Needed: a cover for the electronics on a leg arm of a walking exoskeleton. Patients and therapists see it and wipe it down. 400 a year, one kind for all four arms.

Heights count from the arm's outer face; lengths from the middle of a tube clamp, positive toward the joint.

- Arm: 66 mm wide; it ends at -17.5.
- Clamp: 58 wide, 28 long, its middle 27 high. The cover fixes to its wings, 15 high, where 3.2 mm holes at 24 either side of the centreline take screws from behind. The clamp's own screws stand 7.5 above and below each hole, with heads 7 wide and 4 high on the wings.
- Tube: 36 mm diameter, axis 7 high, leaves at the lower end. On the thigh arms a 42 mm ring on it starts at -31.5.
- Circuit board: 46 x 26, centred at +30.5, with parts up to 30 high.
- A 5 mm lead enters at +49.5, 6.7 high, from the front on some arms and from the back on others.
- The joint's housing comes down to +72 on the centreline. At a knee bent to its full 120 degrees, its edge crosses the centreline at +74 and slopes down toward the back at 28 degrees.
- It must lift off with the leads in place.

Four alike on every machine makes 400 a year, enough for one mould, so this is a PC-ABS cup with 2 mm walls and 1 degree of draft.

It is 35 mm high, which leaves 33 inside, 3 above the board's parts. In plan it is 64 wide and 93 long, and ends about 6 mm short of the joint's housing while the leg is straight. At a knee the gap at the cover's rear corner is 15 mm at a right angle and closes to 2 mm at full bend, so it can trap a finger. Cutting the cover back can't cure that, as the board's own corner comes within 16 mm of the housing. So the crown bears a yellow label that warns of crushed hands, ISO 7010 W024, a triangle 25 wide. It lies at the upper end on the centreline, as the rear corner is on one side on a left leg and on the other on a right one, and all four covers carry it, so that any of them can go on a knee. Its recess, 0.2 deep, keeps its edges from the wiping cloth and leaves 1.8 of wall. The label doesn't take the trap away: the instructions must also keep hands away whenever the knee can bend, as it has no brake and sinks slowly under load even with its power cut. A bevel 10 high and 8 wide runs round the crown, with its edges blended so that it wipes clean.

Two bosses come down to the clamp's wings. Thread-forming screws enter them from behind, so none shows outside. Their holes are cored and tapered. They are 14 deep, which leaves over 2 mm of wall at the bevel; 16 would leave only 1.2.

All openings start at the rim, so the cover lifts off over whatever passes through: a 37 mm notch for the tube, and a 6 mm notch for the lead at both sides. The second lead notch lets one moulding serve front and back entries; the unused one stays open.

The model, in FreeCAD:

```python
"""Small cover.

The origin lies on the joint's axis at the arm's inner face, with Y toward the joint and Z outward.
The brief's heights start at z = 14, and its lengths at y = -128.5.
"""

import math
import FreeCAD as App
import Part
from FreeCAD import Vector

TUBE_Z = 21
WALL = 2
DRAFT = 1
PILOT = 2.3  # for a 2.9 thread-forming screw
LEAD_NOTCH_W = 6
LEAD_H = 3.7
OUTER_D = 36
ARM_HALF = 33
ARM_END = -146
ARM_T = 14
SMALL_OUTLINE = [(-15, -139, 17), (15, -139, 17), (5, -90, 27), (-5, -90, 27)]
SMALL_TOP, SMALL_BEVEL, SMALL_BOSS_X, SMALL_NOTCH_Y = 49, (10, 8), 24, -79
CLIP_SPACER = 3
WARNING, WARNING_DEPTH = [(0, -78, 2), (-11, -97, 2), (11, -97, 2)], 0.2  # recess for the pinch warning, a triangular label 25 wide
ARM_SOCKET = dict(over=8, y=-128.5)


def polar(r, angle, at=(0, 0), z=0.0):
    return Vector(at[0] + r * math.cos(math.radians(angle)), at[1] + r * math.sin(math.radians(angle)), z)


def outline(circles, inset=0.0, z=0.0):
    """The wire round a row of circles, inset evenly, at level z."""
    normals = [math.degrees(math.atan2(b[1] - a[1], b[0] - a[0]) - math.acos((a[2] - b[2]) / math.dist(a[:2], b[:2])))
               for a, b in zip(circles, circles[1:] + circles[:1])]
    edges = []
    for k, (x, y, r) in enumerate(circles):
        come, go, following = normals[k - 1], normals[k], circles[(k + 1) % len(circles)]
        sweep = (go - come) % 360
        edges.append(Part.Arc(*(polar(r - inset, come + sweep * f, (x, y), z) for f in (0, 0.5, 1))).toShape())
        edges.append(Part.LineSegment(polar(r - inset, go, (x, y), z), polar(following[2] - inset, go, following, z)).toShape())
    return Part.Wire(edges)


def pad(circles, z0, z1):
    """Extrudes an outline between two levels."""
    return Part.Face(outline(circles, z=z0)).extrude(Vector(0, 0, z1 - z0))


def crowned(circles, inset, rim, top, bevel, blend):
    """The body of a cover: an outline raised with draft from rim to top, with a bevel (high, wide) round its crown."""
    high, wide = bevel
    slope = math.tan(math.radians(DRAFT))
    shoulder = top - high * math.cos(math.radians(DRAFT))  # the bevel's height is measured along the drafted wall
    body = Part.makeLoft([
        outline(circles, inset, rim),
        outline(circles, inset + (shoulder - rim) * slope, shoulder),
        outline(circles, inset + (top - rim) * slope + wide, top),
    ], True, True)
    levels = [e for e in body.Edges
              if abs(e.Vertexes[0].Z - e.Vertexes[-1].Z) < 1e-3 and e.Vertexes[0].Z > rim + 1e-3]
    return body.makeFillet(blend, levels)


def hollowed(circles, wall, rim, top, bevel, blend):
    """The room inside such a body."""
    slope = math.atan2(*bevel)
    high, wide = (v - wall * (math.tan(math.pi / 4 - slope / 2) + math.tan(slope / 2)) * f for v, f in zip(bevel, (math.sin(slope), math.cos(slope))))
    return crowned(circles, wall, rim, top - wall, (high, wide), blend - wall)


def screw_bosses(points, z0, z1, d=5.6):
    """The bosses' places in a cover's room."""
    return [Part.makeCone(d / 2, d / 2 + (z1 - z0) * math.tan(math.radians(0.6)), z1 - z0, Vector(*p, z0)) for p in points]


def cored(points, z0, z1):
    """Moulded holes for thread-forming screws."""
    r = (PILOT + 0.2) / 2
    return [Part.makeCone(r, r - (z1 - z0) * math.tan(math.radians(0.6)), z1 - z0, Vector(*p, z0)) for p in points]


def notch(on, width, middle, rim, z0, z1):
    """A round-ended notch from a cover's rim, with draft on its flanks. The placement's X is the cover's Z."""
    solid = pad([(rim - width, 0, width / 2 + (middle - rim + width) * math.sin(math.radians(3))), (middle, 0, width / 2)], z0, z1)
    solid.Placement = on
    return solid


ALONG_Y = App.Placement(Vector(0, 0, 0), App.Rotation(Vector(0, 0, 1), Vector(1, 0, 0), Vector(0, 1, 0), "ZXY"))  # sketch (z, x), level y
ALONG_X = App.Placement(Vector(0, SMALL_NOTCH_Y, 0), App.Rotation(Vector(0, 0, 1), Vector(0, -1, 0), Vector(1, 0, 0), "ZXY"))
SMALL_BOSSES, SMALL_BOSS_Z = [(k * SMALL_BOSS_X, ARM_SOCKET["y"]) for k in (-1, 1)], TUBE_Z + ARM_SOCKET["over"]  # they stand on the socket's wings, between its screws
ARM_LEAD_Z = ARM_T + CLIP_SPACER + LEAD_H

room = hollowed(SMALL_OUTLINE, WALL, ARM_T, SMALL_TOP, SMALL_BEVEL, 4)
for boss in screw_bosses(SMALL_BOSSES, SMALL_BOSS_Z, SMALL_TOP):
    room = room.cut(boss)

cover = crowned(SMALL_OUTLINE, 0, ARM_T, SMALL_TOP, SMALL_BEVEL, 4)
cover = cover.cut(room)
cover = cover.cut(pad(WARNING, SMALL_TOP - WARNING_DEPTH, SMALL_TOP + 1))
for hole in cored(SMALL_BOSSES, SMALL_BOSS_Z, SMALL_TOP - 3 * WALL):  # leaves over 2 mm of wall at the bevel
    cover = cover.cut(hole)
cover = cover.cut(notch(ALONG_Y, OUTER_D + 1, TUBE_Z, ARM_T, ARM_END - 15, ARM_END))
cover = cover.cut(notch(ALONG_X, LEAD_NOTCH_W, ARM_LEAD_Z, ARM_T, -ARM_HALF, ARM_HALF))

result = cover
Part.show(result)
```
